This wall parts a boat's dry inside from the flooded stern pocket of its waterjet, and takes the jet's thrust, up to 200 N.

Datum: the jet's axis. Positions are (to port, up), in mm.
- The pocket's aluminium sheet is 172 wide outside and ends at +104, with 18 mm corner radii; the bonded seat below lies at -57.5.
- A stainless steel ring, 80 mm outside, passes through. Its keyway, 8 x 1.5, is on top; the ring must not turn under 4 N m.
- Pump parts clamp from both sides with four M4 screws at (±40, ±23). The fore side carries a face seal.
- Cooling water, 4 mm bore: (0, 50).
- Rod seals for 16 mm holes in a 6 mm wall: (32, 60), (-70, -4).
- Threaded fittings: M6, with 5 mm of thread, at (-30, 86) and (-56, 76), M8 at (-66, -43), M12 x 1.5 at (68, 84).
- Salt water. 120 a year.

The rod seals settle the thickness: 6 mm, which also takes all 5 mm of the M6 fittings' thread. The pocket is sheet aluminium, so I use 5052-H32, which welds to it well and resists salt water.

One laser cut makes the outline and the large openings, so their positions agree without a jig. The ring's hole is 80.6 mm, loose on purpose: the clamped pump parts centre the ring, and the plate mustn't.

A tab left standing in that hole, 7.4 mm wide, reaches 1.2 mm into the keyway. At the keyway's sides the ring's curve takes 0.2 mm of that and the tab's rounded corner another 0.2 mm, so 0.8 mm bears. At 4 N m it takes 4 / 0.04 = 100 N over 0.8 x 6 = 4.8 mm², or 21 MPa; 5052-H32 yields at about 160 MPa. It costs nothing and saves a pin.

The ring is stainless, though, and where it wears through the tab's coat, salt water will eat the aluminium. Tab and keyway therefore get insulating barrier paste at assembly, and the tab is looked at whenever the ring is out.

The screw holes keep about 3.6 mm of metal to the ring's hole. Threads are tapped after cutting. The plate is then welded in and powder coated with the pocket, threads masked.

The model, in build123d:

```python
"""Pump plate. The pocket's front wall, which takes the thrust: x to port, y up, z forward.
The origin lies in the aft face, 64 mm below the jet's axis."""

import math
from build123d import *

UP = (Align.CENTER, Align.CENTER, Align.MIN)
FORWARD = Rot(0, 90, 0)
TO_STARBOARD = Rot(90, 0, 0)
CUT = Mode.SUBTRACT
CLEAR = {2: 2.4, 3: 3.4, 4: 4.5, 5: 5.5, 6: 6.6, 8: 9}  # clearance holes
WALL = 4.5
ELASTIC = 2  # bed of polyurethane adhesive between the hull's bottom and the aluminium
BEDDED = WALL + ELASTIC
JET_Z = 64
POCKET_X = 150
POCKET_HALF = 84
POCKET_Z = 166
POCKET_WALL = 2
POCKET_R = 16
BED_T = 6
PUMP_X = POCKET_X + BED_T
FLANGE_SCREWS = [(y, z) for y in (-40, 40) for z in (-23, 23)]
RING_OD = 80
RING_KEY, RING_KEY_DEPTH = 8, 1.5  # a tab of the pump plate stands in this keyway, and keeps the ring from turning
PRINT_FIT = 0.3
COOLING_Z, OUTLET, DRAIN_OUTLET, PLUG_AT, VENT_AT = 50, (-30, 150), (-56, 140), (-66, 21), (68, 148)
VENT_THREAD = 12
BARB_BORE = 4
STEER_X = 74
BUCKET_X = 94
BUCKET_DROP = 40
BUCKET_SWING = 70
CRANK_ANGLE = 55
ARM, TILLER_ARM, STEER_ARM = 44, 32, 18  # the bucket's crank and the horns' outer hole; the tiller; the horns' inner hole
ROD_SPAN = 168
LINK_W = 8
STEER_ROD_Z, REVERSE_ROD_Y = JET_Z + 60, -70
BOOT_D = 16
HORN = 6


def arcs_and_lines(corners, z=0.0):
    """The edges of a closed outline through corners (x, y, radius)."""
    arcs = []
    for before, (x, y, r), after in zip(corners[-1:] + corners[:-1], corners, corners[1:] + corners[:1]):
        p = Vector(x, y, z)
        u, v = ((Vector(q[0], q[1], z) - p).normalized() for q in (before, after))
        half = math.radians(u.get_angle(v)) / 2
        arcs.append((p + u * (r / math.tan(half)), p + (u + v).normalized() * (r / math.sin(half) - r), p + v * (r / math.tan(half))))
    return [edge for a, b in zip(arcs, arcs[1:] + arcs[:1]) for edge in (Edge.make_three_point_arc(*a), Edge.make_line(a[2], b[0]))]


def rounded(corners, z=0.0):
    return Wire(arcs_and_lines(corners, z))


def oblong(x, y, length, width, r, z=0.0):
    return rounded([(x + i * length / 2, y + j * width / 2, r) for i, j in ((-1, -1), (1, -1), (1, 1), (-1, 1))], z)


def upright(outline, tall):
    return Solid.extrude(Face(outline), (0, 0, tall))


HERE = Location()


def barrel(d, z0, z1, *places, mode=Mode.ADD):
    """A cylinder along the z of each place."""
    with Locations(*[place * Pos(0, 0, z0) for place in places or [HERE]]):
        Cylinder(d / 2, z1 - z0, align=UP, mode=mode)


def drilled(d, depth, *places):
    barrel(d, -depth, 1, *places, mode=CUT)


def block(x0, x1, y0, y1, z0, z1, place=HERE, mode=Mode.ADD):
    with Locations(place * Pos((x0 + x1) / 2, (y0 + y1) / 2, (z0 + z1) / 2)):
        Box(abs(x1 - x0), abs(y1 - y0), abs(z1 - z0), mode=mode)


def slab(outline, z0, z1, place=HERE, mode=Mode.ADD):
    """Extrudes an outline that lies in XY."""
    add(place * Pos(0, 0, z0) * upright(outline, z1 - z0), mode=mode)


def lifted(places, z, turn=HERE):
    return [place * Pos(0, 0, z) * turn for place in places]


NOZZLE = Pos(STEER_X, 0, JET_Z)
AXLE = Pos(BUCKET_X, 0, JET_Z - BUCKET_DROP)
BUCKET = AXLE * Rot(0, BUCKET_SWING, 0)
TILLER = Pos(0, TILLER_ARM, STEER_ROD_Z - JET_Z - LINK_W / 2)
CRANK = Pos(0, REVERSE_ROD_Y + LINK_W / 2, 0) * TO_STARBOARD * Rot(0, 0, CRANK_ANGLE + BUCKET_SWING) * Pos(ARM, 0, 0)
CRANK_RISE = ARM * math.sin(math.radians(CRANK_ANGLE))
SERVOS = [Pos(STEER_X + ROD_SPAN, TILLER_ARM + STEER_ARM, STEER_ROD_Z - LINK_W / 2 - HORN),
          AXLE * Pos(ROD_SPAN, REVERSE_ROD_Y + LINK_W / 2 + HORN, 2 * CRANK_RISE) * TO_STARBOARD]
HORNS = [SERVOS[0] * Rot(0, 0, -90), SERVOS[1] * Rot(0, 0, -CRANK_ANGLE)]
BALLS = lifted([NOZZLE * TILLER, HORNS[0] * Pos(STEER_ARM, 0, HORN), BUCKET * CRANK, HORNS[1] * Pos(ARM, 0, HORN)], LINK_W / 2)
BOOTS = [Pos(PUMP_X, ball.position.Y, ball.position.Z) * FORWARD for ball in BALLS[::2]]
HOOD_HALF, HOOD_TOP = POCKET_HALF + POCKET_WALL, POCKET_Z + POCKET_WALL


def hood_outline(grow):
    """As seen from ahead: x to port, y up."""
    half, r = HOOD_HALF + grow, POCKET_R + POCKET_WALL + grow
    return rounded([(-half, -20, 1), (half, -20, 1), (half, HOOD_TOP + grow, r), (-half, HOOD_TOP + grow, r)])


PLATE_TAPS = [(6, Pos(*OUTLET, BED_T)), (6, Pos(*DRAIN_OUTLET, BED_T)), (8, Pos(*PLUG_AT, BED_T))]
VENT_TAP = Pos(*VENT_AT, BED_T)
PLATE_HOLES = [(BARB_BORE, Pos(0, JET_Z + COOLING_Z, BED_T)), *((CLEAR[4], Pos(y, JET_Z + z, BED_T)) for y, z in FLANGE_SCREWS)]

with BuildPart() as plate:
    slab(hood_outline(0), 0, BED_T)
    block(-100, 100, -30, BEDDED, 0, BED_T, mode=CUT)
    drilled(RING_OD + 2 * PRINT_FIT, BED_T, Pos(0, JET_Z, BED_T))
    slab(oblong(0, JET_Z + RING_OD / 2, RING_KEY - 2 * PRINT_FIT, 2 * (RING_KEY_DEPTH - PRINT_FIT), 0.2), 0, BED_T)  # tab for the wear ring
    drilled(VENT_THREAD, BED_T, VENT_TAP)
    drilled(BOOT_D, BED_T, *[Pos(boot.position.Y, boot.position.Z, BED_T) for boot in BOOTS])
    for d, place in PLATE_TAPS + PLATE_HOLES:
        drilled(d, BED_T, place)

result = plate.part
```
